Closes one side of a climbing robot's torso, a box on four posts, and keeps it square. On the left side it also carries the battery tray.

Measured from the rear posts' centre line and from mid-height:

- Posts: 10 mm square, 160 high, centred at 0 and 60 forward, with M3 threads at heights 0 and ±54.
- Front plate: inner face 65 forward; it covers this part's front edge.
- Back plate: outer face 8 behind; its side edge is to be covered.
- Deck: underside at +80, overhanging to 24 behind.
- Battery tray, left side only: M3 threads 16 and 44 forward, at heights −66 and +46. Tray and pack weigh about 0.6 kg.
- Dry outdoor use, bark dust.
- Four a year, two to a robot; one part for both sides is welcome.

This is a flat panel between given faces, so it is laser-cut from 2 mm 5052 sheet and anodised. Six 3.4 mm holes meet the posts and four more the tray. All are wider than the sheet is thick, so the laser cuts them and nothing needs drilling.

The front holes lie 5 mm from the edge, which leaves 3.3 mm of metal beside each. The rear edge runs 8 mm behind the posts' centre line to cover the back plate. Above +30 it slopes out to 22 mm, and so follows the deck's overhang and stays 2 mm inside its edge.

A flat plate with no countersinks has no hand. The same piece serves left and right, and on the right the tray's holes stay empty. With its pack the tray puts at most 6 N on four screws, which is nothing for this sheet; its real work is to stop the posts from leaning.

The model, in build123d:

```python
"""Side plate, drawn lying flat: the origin is on the rear posts' centre line at mid-height, X runs to the rear and Y up."""

from build123d import *

M3_CLEAR = 3.4
POST = 10
POST_L = 160
FRONT_POST_Y = -60
REAR_POST_Y = 0
ROW_PITCH = 18
SIDE_ROW = [k * 3 * ROW_PITCH for k in (-1, 0, 1)]
SKIN_T = 2
BACK_T = 3
DECK_REAR = 24
FRONT_Y, BACK_Y = FRONT_POST_Y - POST / 2 - SKIN_T, REAR_POST_Y + POST / 2 + BACK_T  # outer faces
BATTERY = (44, 38, 140)
TRAY_FOOT = 7
TRAY_GRID = (28, 112)
PAD_T = 5
PAD_SQUEEZE = 1.5
HATCH = [size + 2 * (PAD_T - PAD_SQUEEZE) for size in BATTERY[:2]]  # foam all round takes up the pack's tolerance and swelling
BATTERY_Y = (FRONT_POST_Y + REAR_POST_Y) / 2
X = Vector(1, 0, 0)


def grid(size, mid=(0, 0)):
    return [(mid[0] + i * size[0] / 2, mid[1] + j * size[1] / 2) for i in (-1, 1) for j in (-1, 1)]


def facing(way, points, across=None):
    """Places on a face, with Z pointing out of it."""
    return [Location(Plane(origin=point, x_dir=across, z_dir=way)) for point in points]


TRAY_INSERTS = facing(-X, [(-HATCH[0] / 2 - TRAY_FOOT, y, z) for y, z in grid(TRAY_GRID, (0, POST_L / 2 - 10))])

front, top = FRONT_Y + SKIN_T, POST_L / 2
with BuildPart() as plate:
    with BuildSketch() as outline:
        Polygon((front, -top), (BACK_Y, -top), (BACK_Y, top - 50), (DECK_REAR - 2, top - 8), (DECK_REAR - 2, top), (front, top), align=None)
        fillet(outline.vertices(), 1)
        with Locations(*[(y, z) for y in (FRONT_POST_Y, REAR_POST_Y) for z in SIDE_ROW], *[(BATTERY_Y + p.position.Y, p.position.Z - top) for p in TRAY_INSERTS]):
            Circle(M3_CLEAR / 2, mode=Mode.SUBTRACT)
    extrude(amount=SKIN_T)

result = plate.part
```
